A folding grill cart rolls on two wheels over lawn and gravel. You design the wheel body; the tyre and axle are fixed. Measure from the middle plane of the tyre.

- Axle: plain steel bar, 12 mm, fixed. The wheel turns on it.
- Inward, the frame stands 27 mm from the middle plane. Outward, a push-on cap stands at 14.5 mm. The wheel runs between them.
- Tyre: foamed polyurethane, 44 mm wide, 203 mm outside, with a bore of 152 mm. It is stretched on without glue and must not walk off sideways.

Each wheel carries up to 110 N with the grill loaded. It lives outdoors and gets no grease. We need 60,000 a year.

Polypropylene runs on a steel axle without grease and doesn't rust, so the whole wheel is one moulding without a bearing. The bore widens by 0.5 degrees from its middle toward each end, so a new wheel bears on the axle only in a short band there. Once 0.05 mm has worn off, that band is 2 x 0.05 mm / tan 0.5° = 11.5 mm long, and the mean pressure in it is still low: 110 N / (12 x 11.5 mm) = 0.8 MPa.

The hub reaches 26 mm inward and 14 mm outward, which fills the space between frame and cap with 1.5 mm of play. Its bore is 12.4 mm in the middle plane and widens slightly toward both ends, for the mould's cores.

The rim is 156 mm across, so the 152 mm tyre is stretched by about 3%. A bead at mid-width stands 1.2 mm proud and bites into the foam to hold it sideways.

Six spokes join hub and rim. Each has a 2.8 mm web in the middle plane with 2.4 mm walls along its edges, which is stiff without thick plastic that would sink. The mould parts at that web, and everything narrows away from it, so it needs no slides.

The part in CadQuery (millimetres):

```python
"""Wheel."""

from math import cos, radians, sin, tan
import cadquery as cq

RIM_R = 78
AXLE_D = 12
HUB_IN = 26
HUB_OUT = 14
SPOKES = 6
RIM_BEAD = 1.2  # keeps the tyre on


def outline(corners, z, inset=0):
    """A wire at height z through corners (x, y, inner corner radius), moved inward by inset."""
    points = [cq.Vector(x, y, 0) for x, y, r in corners]
    wire = cq.Workplane("XY", origin=(0, 0, z))
    for i, point in enumerate(points):
        into = (point - points[i - 1]).normalized()
        out = (points[(i + 1) % len(points)] - point).normalized()
        point += cq.Vector(0, 0, 1).cross(into + out) * (inset / (1 + into.dot(out)))
        radius = corners[i][2]
        if i == 0:
            wire = wire.moveTo(point.x, point.y)
        elif not radius:
            wire = wire.lineTo(point.x, point.y)
        else:
            reach = (radius + inset) * tan(into.getAngle(out) / 2)
            start, end = point - into * reach, point + out * reach
            wire = wire.lineTo(start.x, start.y).tangentArcPoint((end.x, end.y), relative=False)
    return wire.close().val()


def prism(corners, start, end, draft, inset=0):
    """An outline extruded from start to end; draft narrows it on the way."""
    first = outline(corners, start, inset)
    last = outline(corners, end, inset + (end - start) * tan(radians(draft)))
    return cq.Workplane(obj=cq.Solid.makeLoft([first, last], True))


def turned(corners):
    """A section (radius, z) revolved about the upright axis."""
    return cq.Workplane("XZ").polyline(corners).close().revolve(360, (0, 0, 0), (0, 1, 0))


def column(d, draft):
    """A round of diameter d at z = 0; draft narrows it toward both hub ends."""
    slope = tan(radians(draft))
    return turned([
        (0, -HUB_IN),
        (d / 2 - HUB_IN * slope, -HUB_IN),
        (d / 2, 0),
        (d / 2 - HUB_OUT * slope, HUB_OUT),
        (0, HUB_OUT),
    ])


star = []
for k in range(SPOKES):
    a = radians(360 * k / SPOKES)
    for x, y, r in ((76.3, -4.8, 0), (76.3, 4.8, 0), (23.4, 13.5, 7)):
        star.append((x * cos(a) - y * sin(a), x * sin(a) + y * cos(a), r))

ribs = (
    cq.Workplane("XY", origin=(0, 0, 1))
    .polarArray(14.5, 0, 360, SPOKES)
    .rect(13, 2.2)
    .extrude(11, taper=1)
)
half = (
    prism(star, 0, 14, 1)
    .cut(prism(star, 1.4, 15, -1, 2.4))
    .union(turned([(RIM_R - 2.8, 0), (RIM_R + RIM_BEAD, 0), (RIM_R + RIM_BEAD, 0.9), (RIM_R, 1.3), (RIM_R - 0.2, 20), (RIM_R - 2.5, 20)]))
    .union(turned([(19.5, 1), (22, 1), (21.8, 15), (19.8, 15)]))
    .union(ribs)
)
wheel = (
    half.union(half.mirror("XY"))
    .union(column(20, 0.5))
    .cut(column(AXLE_D + 0.4, -0.5))
)

result = wheel
```
